Front half of a toy robot's pelvis, split on the plane of the hip axis. It holds both hips and the waist.

- Datum: the middle of the hip axis; x sideways, y up, z forward from the split.
- Hips: 8 mm journals along x leave through the side faces at x = ±9.5. Inside each is a 12 mm toothed flange, starting 1.7 mm in from that face, with a lug reaching 7.5 mm radius and 3.2 mm wide. The lug points up at rest, and this half must stop it after 60° of swing toward +z.
- Behind each flange is a disc with two ears, 2 mm thick, out to 7.3 mm radius. The ears lie in the split, above and below the axis, from x = ±5.2 in to ±2.2. It must not turn, but slides 1 mm. A spring between the discs pushes with 17 N.
- Waist: the torso's floor lies at y = 18.1–19.7 and has a 10.3 mm hole. On it lies a 10 × 1.5 mm O-ring, to be squeezed to about 1.2. The torso turns half a turn, between two stops of its own. As the turn begins they stand at x = ±7.25 to ±9.6, y = 19–22.75, from z = 1.65 forward.
- Back half: sockets 4.85 mm across and 1 mm deep at (0, ±10.8), with 2.4 mm holes for 2.2 × 6.5 mm tapping screws, which reach 5 mm past the sockets' floors into this half.
- Twist: 0.45 N m at each hip.
- 100,000 a year.

Flanged journals can't be pushed in from outside, so this half is an open cup that they are laid into before the back closes over them. It is injection moulded in ABS with 1.6 mm walls and drafted from the split, 10 mm deep. The side walls have half-holes with 0.15 mm of play round the journals and hold the flanges against the spring.

Ribs beside each disc catch its ears: the disc can slide but not turn. Their inner ends limit its travel to 1 mm. A pad over each flange meets the lug at 60°.

Half of the waist post rises from the top, 10 mm across and hollow. Its 14 mm flange starts at y = 20.95, which leaves the ring 1.25 mm above the torso's floor. A lug on the flange's edge is there for the torso to stop.

Two 4.6 mm bosses stand 1 mm past the split as spigots. They line up the halves and take the screws.

CAD program (CadQuery, mm):

```python
"""Pelvis front. About the hip axis, with its half of the waist post."""

import math
import cadquery as cq

DRAFT, FIT_DRAFT = 1.0, 0.6
WALL = 1.6
RIB = 1.2
PLAY = 0.15
LEAD_IN = 0.3
WAIST_RING = (10, 1.5)
SQUEEZE = 0.2
PILOT = 1.7
BOSS = 4.6
SPIGOT = 1.0
HIP_TO_WAIST = 18
JOURNAL = 8
RATCHET_D = 12
LUG_HALF = 1.6
EAR_HALF = 1.0
TOOTH_FACE = -4.3
EAR_BACK = -7.3
DISC_TRAVEL = 1.0
HIP_SWING = 60
PELVIS_HALF, PELVIS_DEEP, PELVIS_BEVEL, PELVIS_SCREWS = 9.5, 10, 1.8, [(0, -10.8), (0, 10.8)]
TRUNK = [(4.5, -17), (PELVIS_HALF, -10.5), (PELVIS_HALF, HIP_TO_WAIST - 1)]  # ends inside the shoulders
SHOULDERS = [(20, 11), (19, HIP_TO_WAIST + 0.06)]
WAIST_D, WAIST_FLANGE, WAIST_LUG, WAIST_FLOOR = 10, 14, 8.6, WALL + 0.15  # the floor is the torso's, under the ring
FLANGE_Y = WAIST_FLOOR + WAIST_RING[1] * (1 - SQUEEZE)


def symmetric(half, z=0.0):
    """An outline from its half at x >= 0."""
    return cq.Workplane("XY", origin=(0, 0, z)).polyline(half + [(-x, y) for x, y in half[::-1]]).close()


def cup(outline, depth, bevel):
    """Half a shell as one solid: drafted from the parting, with a bevel round its face."""
    return outline.extrude(depth, taper=DRAFT).faces(">Z").edges().chamfer(bevel)


def flared(places, width, height, start, end, draft):
    """Rectangular ribs that have their size at start and widen toward end."""
    growth = 2 * (end - start) * math.tan(math.radians(draft))
    return (
        cq.Workplane("XY", origin=(0, 0, end))
        .pushPoints(places)
        .rect(width + growth, height + growth)
        .extrude(start - end, taper=draft)
    )


def cone(x, y, d, start, end, draft):
    """A round post or hole that has its diameter at start and narrows toward end."""
    length = end - start
    return cq.Solid.makeCone(d / 2, d / 2 - length * math.tan(math.radians(draft)), length, cq.Vector(x, y, start))


# shell
pelvis = cup(symmetric(TRUNK), PELVIS_DEEP, PELVIS_BEVEL).union(cup(symmetric(SHOULDERS), PELVIS_DEEP, PELVIS_BEVEL))
for half in (TRUNK, SHOULDERS):
    inside = symmetric(half).offset2D(-WALL, "intersection")
    pelvis = pelvis.cut(cup(inside, PELVIS_DEEP - WALL, PELVIS_BEVEL - 0.6 * WALL))

# waist post, with its lug
top, flange = HIP_TO_WAIST, HIP_TO_WAIST + FLANGE_Y
post = (
    cq.Workplane("XY")
    .polyline([
        (0, top - 1),
        (WAIST_D / 2, top - 1),
        (WAIST_D / 2, flange - 0.02),
        (WAIST_FLANGE / 2, flange + 0.04),
        (WAIST_FLANGE / 2, flange + 1.7),
        (3, flange + 1.85),
        (0, flange + 1.85),
    ])
    .close()
    .revolve(180, (0, 0, 0), (0, -1, 0))
)
lug = (
    cq.Workplane("XY", origin=((6 + WAIST_LUG) / 2, flange + 0.85, 0))
    .rect(WAIST_LUG - 6, 1.5)
    .extrude(LUG_HALF, taper=DRAFT)
)
pelvis = pelvis.union(post).union(lug)

# hip and waist ports
hip_port = cq.Workplane("YZ").circle(JOURNAL / 2 + PLAY).extrude(PELVIS_HALF + 1, both=True)
waist_port = cq.Workplane("XZ", origin=(0, HIP_TO_WAIST - 2, 0)).circle(WAIST_D / 2 - WALL).extrude(-8)
pelvis = pelvis.cut(hip_port).cut(waist_port)

# ribs that key the discs by their ears and end their travel
outer, stop = PELVIS_HALF + TOOTH_FACE - 0.2, PELVIS_HALF + EAR_BACK - DISC_TRAVEL
rib_y = RATCHET_D / 2 + PLAY + RIB / 2
ribs = [(0, -rib_y), (0, rib_y)]
pelvis = pelvis.union(flared(ribs, 2 * outer, RIB, EAR_HALF + PLAY, PELVIS_DEEP - WALL / 2, FIT_DRAFT))
pelvis = pelvis.union(flared(ribs, 2 * stop, RIB, 0, 2, FIT_DRAFT))

# ends the swing
rest = math.radians(90 - HIP_SWING)
swing_stop = ((RATCHET_D / 2 + 0.25) * math.sin(rest) - LUG_HALF) / math.cos(rest) - 0.03
x0, x1 = PELVIS_HALF - 3.9, PELVIS_HALF - WALL / 2
pelvis = pelvis.union(
    flared(
        [(-(x0 + x1) / 2, 0), ((x0 + x1) / 2, 0)],
        x1 - x0,
        2 * swing_stop,
        RATCHET_D / 2 + 0.25,
        PELVIS_DEEP - WALL,
        DRAFT,
    )
)

# screw bosses, each pilot with its lead-in
for x, y in PELVIS_SCREWS:
    pelvis = (
        pelvis.union(cone(x, y, BOSS, -SPIGOT, PELVIS_DEEP - WALL / 2, -FIT_DRAFT))
        .cut(cone(x, y, PILOT, -SPIGOT, PELVIS_DEEP - WALL, FIT_DRAFT))
        .cut(cone(x, y, PILOT + 2 * LEAD_IN, -SPIGOT, -SPIGOT + LEAD_IN + 0.1, 45))
    )

# raised panels on the face
panel = symmetric([(2.5, -9), (5.5, -2), (5.5, 7)], PELVIS_DEEP).extrude(0.7, taper=30)
belt = symmetric([(4, 10), (4, 15)], PELVIS_DEEP).extrude(0.7, taper=30)
pelvis = pelvis.union(panel).union(belt)

result = pelvis
```
